- Carries one gripper finger on a rail carriage and takes the drive link's pull. 240 a year, for left and right hands alike.
- Datum: x from the plane where the fingers meet, y from the rail's midline, z up from the carriage's mounting face.
- Carriage, above: 39.9 x 20 mm, centred at x = 20.3, with M3 threads 3 mm deep on 16 x 15 mm.
- Link: underside at z = 8.5. It turns on an M3 screw at x = 26, y = 18 or −18 depending on the hand. Its bearing's inner ring must be borne at z = 9.3.
- Finger, below: foot from x = 1 to 30, M3 screws at x/y 9.5/0 and 24/±11.5.
- Load: 73 N at the fingertip, 66.5 mm below the datum face.
- The opposite jaw comes up to the meeting plane.

One piece can serve both hands if it has a pivot on each side of the rail, so I make it symmetrical and use one of the two.

It is milled from 6061-T6: a 4 mm plate, 32 x 46 mm, under the carriage. It starts 1 mm from the meeting plane, so two shut jaws keep 2 mm between them. The carriage screws are countersunk 0.5 mm below the surface, and the finger's foot lies flat over them.

A grip at the tip levers the foot off at its inner edge. The screw at x = 9.5 takes that: 73 x 62.5 / 20.5 = 223 N, held by an M3 thread through the 4 mm plate.

The link runs higher than the plate. Two cheeks, 28 x 7 mm, rise beside the carriage to z = 8, with 4.5 mm of air to it and 0.5 mm to the link. On each stands a 4.6 mm boss up to z = 9.3, which touches only the bearing's inner ring. The M3 thread runs through boss, cheek and plate. Each cheek also has a 4.5 mm cross hole.

The model, in CadQuery:

```python
"""Jaw. Here z counts from the wrist's axis: the carriage's mounting face, z = 0 in the brief, lies at z = -103.5."""

import cadquery as cq

CLEAR = {2.5: 2.9, 3: 3.4, 4: 4.5, 5: 5.5, 8: 9}  # ISO 273, medium
SUNK_HEAD = 2.24  # ISO 10642: head diameter over thread diameter

BRIDGE_Z = (-93.5, -89.5)
CARRIAGE_Z = (2, 10)
CARRIAGE_HOLES = (16, 15)
CARRIAGE_X = 20.3
LINK_Z = (-95, -92)
PIVOT_FLANGE = (8.1, 0.8)
PIVOT_BOSS_D = 4.6  # bears on the inner ring only
PIVOT_GAP = 0.5
JAW_PIVOT = (26, -18)
JAW_X, JAW_WIDE, JAW_Z = (1, 33), 46, (BRIDGE_Z[0] - CARRIAGE_Z[1] - 4, BRIDGE_Z[0] - CARRIAGE_Z[1])
JAW_MID = sum(JAW_X) / 2
JAW_THREAD = 3
JAW_SCREW_SINK = 0.5  # how far a screw sits under the face
JAW_CHEEK, JAW_CHEEK_Z = (28, 7), (JAW_Z[1], LINK_Z[0] - PIVOT_GAP)  # one each side of the carriage: length, thickness
JAW_EYE_D = 4.5
JAW_BOSS_Z = LINK_Z[0] + PIVOT_FLANGE[1]
JAW_PIVOTS = [(JAW_PIVOT[0], s * JAW_PIVOT[1]) for s in (1, -1)]  # one for each hand
JAW_THREADS = [(9.5, 0), (24, -11.5), (24, 11.5)]  # the first takes the grip's pull

plate = (
    cq.Workplane("XY", origin=(JAW_MID, 0, JAW_Z[0]))
    .rect(JAW_X[1] - JAW_X[0], JAW_WIDE)
    .extrude(JAW_Z[1] - JAW_Z[0])
    .edges("|Z")
    .fillet(3)
)
cheeks = (
    cq.Workplane("XY", origin=(JAW_MID, 0, JAW_CHEEK_Z[0]))
    .pushPoints([(0, y) for _, y in JAW_PIVOTS])
    .rect(*JAW_CHEEK)
    .extrude(JAW_CHEEK_Z[1] - JAW_CHEEK_Z[0])
    .edges("|Z")
    .fillet(2)
)
bosses = (
    cq.Workplane("XY", origin=(0, 0, JAW_Z[1]))
    .pushPoints(JAW_PIVOTS)
    .circle(PIVOT_BOSS_D / 2)
    .extrude(JAW_BOSS_Z - JAW_Z[1])
)

underside = cq.Workplane(cq.Plane(origin=(0, 0, JAW_Z[0]), xDir=(1, 0, 0), normal=(0, 0, -1)))
cheek_side = cq.Workplane("XZ", origin=(JAW_MID, -JAW_WIDE / 2, sum(JAW_CHEEK_Z) / 2))

result = (
    plate.union(cheeks)
    .union(bosses)
    .copyWorkplane(underside)
    .center(CARRIAGE_X, 0)
    .rarray(*CARRIAGE_HOLES, 2, 2)
    .cskHole(CLEAR[JAW_THREAD], SUNK_HEAD * JAW_THREAD + 2 * JAW_SCREW_SINK, 90)
    .copyWorkplane(underside)
    .pushPoints(JAW_PIVOTS + JAW_THREADS)
    .hole(JAW_THREAD)
    .copyWorkplane(cheek_side)
    .hole(JAW_EYE_D)
)
```
